Between a modular leg prosthesis and the leaf spring of a low foot sits one connecting piece. Its datum is the crown of the dome, on the leg's axis.

- Leg side: a four-sided pyramid 12 mm high, 16.8 mm across the faces at the top, faces leaning 15°, on a dome of 25 mm radius. The leg's receiver rests on the dome and clamps the faces with four M8 set screws.
- Foot side: the leaf's flat top crosses the axis 28.5 mm below the datum and falls 20° toward the toes.
- Along that plane, two M6 × 22 bolts come up through 11.6 mm of leaf and plate, 16 mm behind the axis and 8 mm to each side. Two 3 mm dowels stand 11 mm behind and 17 mm to each side.
- A rubber support 3 mm thick and 44 mm wide lies on the leaf from 26 mm ahead to 3.5 mm behind.
- Push-off: 188 N m, two million times, in the wet.
- Low mass; 5,000 a year.

Low mass and a high moment point to 7075-T6. At 5,000 a year a forging with a stub for the pyramid saves most of the chips that a bar would make. Dome and neck are turned, pyramid and base milled, and the part is anodised.

The base is relieved by 3 mm ahead of the seat to house the rubber support, with a 2 mm radius in the corner. The M6 holes are drilled 14 mm deep under the dome, where there is metal above them, and the bolts engage 10.4 mm of thread.

The neck decides the strength. It is 12.7 mm across, and alone it would see 188,000 / 323 = 580 MPa, above yield. The receiver must be clamped firmly on the dome so that friction takes part of the moment, and a test must prove this. A 5.3 mm hole through the neck leads to an M5 thread below it, so that a countersunk screw can hold the neck in compression. Each face curves out at its foot with a 5 mm radius, and the turned neck runs into the dome with one of 3 mm.

CAD program (CadQuery, mm):

```python
"""Adapter. The origin lies on the leg's axis, 72 mm below the crown of the dome; the toes point to -Y."""

import math
import cadquery as cq

HEEL_HEIGHT = 5
BUILD_HEIGHT = 67  # from under the heel to the crown of the dome
DOME_R = 25
DOME_CROWN = HEEL_HEIGHT + BUILD_HEIGHT
PYRAMID_H, PYRAMID_W, PYRAMID_D = 12, 16.8, 20  # height, across the faces and across the turned corners at the top
PYRAMID_TOP = DOME_CROWN + PYRAMID_H
PYRAMID_LEAN = 15
PYRAMID_FACE_H, PYRAMID_ROOT_R = 7, 5  # under its flat each face curves out to the turned neck's fillet
PYRAMID_CHAMFER, PYRAMID_BAND = 0.8, 2  # at the turned corners
NECK_D, NECK_TOP, NECK_R = 16.5, PYRAMID_TOP - 10, 3
SCREW_D = 5
SCREW_HEAD_D = 11.2
SCREW_SUNK = 0.4
SCREW_CLEAR_D, SCREW_CLEAR_DEPTH = 5.3, 12.5  # the screw passes the neck freely and clamps it
TAP_DRILL_D, TAP_DEPTH, TAP_DRILL_DEPTH = 4.2, 22, 24.5
SPRING_W = 54
SPRING_SLOPE = 20
SPRING_TOP_Z = 43.5
FULCRUM_T = 3
BOLT_D = 6
BOLT_DRILL_D = 5
BOLT_TAP_DEPTH = 12
BOLT_DRILL_DEPTH = 14
BOLT_ALONG = 16
BOLT_PLACES = [(x, BOLT_ALONG) for x in (-8, 8)]  # x, along
DOWEL_HOLE_D, DOWEL_DEPTH, DOWEL_DRILL_D, DOWEL_DRILL_DEPTH = 2.98, 4.5, 2.85, 5
DOWEL_PLACES = [(x, 11) for x in (-17, 17)]
HOLE_CHAMFER = 0.3
ADAPTER_TOP = 61
ADAPTER_ROWS = [(30, 46.6, -28.5, 28.5, 9, 17), (66, 42.8, -21.5, 25, 20.5, 19)]  # as forged: z, width, front, back, corner radii at the front and the back
SEAT_FRONT, RELIEF_R = 6, 2  # ahead of this place along, the base is relieved for the fulcrum pad


def sin(degrees):
    return math.sin(math.radians(degrees))


def cos(degrees):
    return math.cos(math.radians(degrees))


def tan(degrees):
    return math.tan(math.radians(degrees))


def plan(z, width, front, rear, front_r, rear_r):
    """A symmetric outline with rounded corners at the front and at the back."""
    half = width / 2
    waist = rear - rear_r
    return (
        cq.Workplane("XY", origin=(0, 0, z))
        .moveTo(-half, waist)
        .lineTo(-half, front + front_r)
        .tangentArcPoint((front_r - half, front), relative=False)
        .lineTo(half - front_r, front)
        .tangentArcPoint((half, front + front_r), relative=False)
        .lineTo(half, waist)
        .tangentArcPoint((half - rear_r, rear), relative=False)
        .lineTo(rear_r - half, rear)
        .tangentArcPoint((-half, waist), relative=False)
        .close()
        .val()
    )


def adapter_block():
    """The body with its forging draft, before the base is cut."""
    return cq.Workplane(obj=cq.Solid.makeLoft([plan(*row) for row in ADAPTER_ROWS], True))


def dome_radius(z):
    return math.sqrt(DOME_R ** 2 - (z - DOME_CROWN + DOME_R) ** 2)


FACE_FOOT = cq.Vector(PYRAMID_W / 2 - PYRAMID_FACE_H * tan(PYRAMID_LEAN), PYRAMID_TOP - PYRAMID_FACE_H)
ROOT_CENTRE = FACE_FOOT + cq.Vector(cos(PYRAMID_LEAN), -sin(PYRAMID_LEAN)) * PYRAMID_ROOT_R
DOME_CENTRE = cq.Vector(0, DOME_CROWN - DOME_R)
NECK_CENTRE = DOME_CENTRE + cq.Vector(NECK_D / 2 + NECK_R, math.sqrt((DOME_R + NECK_R) ** 2 - (NECK_D / 2 + NECK_R) ** 2))
DOME_START = DOME_CENTRE + (NECK_CENTRE - DOME_CENTRE).normalized() * DOME_R

# The plane of the leaf's flat top, on which the adapter stands; its origin lies under the pyramid.
base = cq.Plane(origin=(0, 0, SPRING_TOP_Z), xDir=(1, 0, 0), normal=(0, -sin(SPRING_SLOPE), cos(SPRING_SLOPE)))
# The same plane with its normal pointing out of the metal.
adapter_base = cq.Plane(origin=(0, 0, SPRING_TOP_Z), xDir=(-1, 0, 0), normal=(0, sin(SPRING_SLOPE), -cos(SPRING_SLOPE)))

above = cq.Workplane("XY", origin=(0, 0, ADAPTER_TOP)).rect(2 * SPRING_W, 2 * SPRING_W).extrude(SPRING_W)
below = cq.Workplane(base).rect(2 * SPRING_W, 2 * SPRING_W).extrude(-SPRING_W)

# the relief ahead of the seat
relief = (
    cq.Workplane(base)
    .center(0, SEAT_FRONT - SPRING_W / 2)
    .box(SPRING_W, SPRING_W, 2 * FULCRUM_T)
    .edges("|X")
    .fillet(RELIEF_R)
)

# dome, neck and the cone of the pyramid's corners
turned = (
    cq.Workplane("XZ")
    .moveTo(0, ADAPTER_TOP)
    .lineTo(0, PYRAMID_TOP)
    .lineTo(PYRAMID_D / 2 - PYRAMID_CHAMFER, PYRAMID_TOP)
    .lineTo(PYRAMID_D / 2, PYRAMID_TOP - PYRAMID_CHAMFER)
    .lineTo(PYRAMID_D / 2, PYRAMID_TOP - PYRAMID_BAND)
    .lineTo(NECK_D / 2, NECK_TOP)
    .lineTo(NECK_D / 2, NECK_CENTRE.y)
    .tangentArcPoint((DOME_START.x, DOME_START.y), relative=False)
    .tangentArcPoint((dome_radius(ADAPTER_TOP), ADAPTER_TOP), relative=False)
    .close()
    .revolve(360, (0, 0), (0, 1))
)

adapter = adapter_block().cut(above).cut(below).cut(relief).union(turned)

# the four faces
face = (
    cq.Workplane("XZ")
    .moveTo(PYRAMID_D, PYRAMID_TOP)
    .lineTo(PYRAMID_W / 2, PYRAMID_TOP)
    .lineTo(FACE_FOOT.x, FACE_FOOT.y)
    .tangentArcPoint((ROOT_CENTRE.x, ROOT_CENTRE.y - PYRAMID_ROOT_R), relative=False)
    .lineTo(PYRAMID_D, ROOT_CENTRE.y - PYRAMID_ROOT_R)
    .close()
    .extrude(PYRAMID_D, both=True)
)
for angle in range(0, 360, 90):
    adapter = adapter.cut(face.rotate((0, 0, 0), (0, 0, 1), angle))

adapter = (
    adapter.copyWorkplane(cq.Workplane("XY", origin=(0, 0, PYRAMID_TOP)))
    .pushPoints([(0, 0)])
    .cskHole(SCREW_CLEAR_D, SCREW_HEAD_D + 2 * SCREW_SUNK, 90, SCREW_CLEAR_DEPTH)
    .pushPoints([(0, 0)])
    .hole(SCREW_D, TAP_DEPTH)
    .pushPoints([(0, 0)])
    .hole(TAP_DRILL_D, TAP_DRILL_DEPTH)
)
adapter = (
    adapter.copyWorkplane(cq.Workplane(adapter_base))
    .pushPoints(BOLT_PLACES)
    .cskHole(BOLT_D, BOLT_D + 2 * HOLE_CHAMFER, 90, BOLT_TAP_DEPTH)
    .pushPoints(BOLT_PLACES)
    .hole(BOLT_DRILL_D, BOLT_DRILL_DEPTH)
    .pushPoints(DOWEL_PLACES)
    .cskHole(DOWEL_HOLE_D, DOWEL_HOLE_D + 2 * HOLE_CHAMFER, 90, DOWEL_DEPTH)
    .pushPoints(DOWEL_PLACES)
    .hole(DOWEL_DRILL_D, DOWEL_DRILL_DEPTH)
)

result = adapter
```
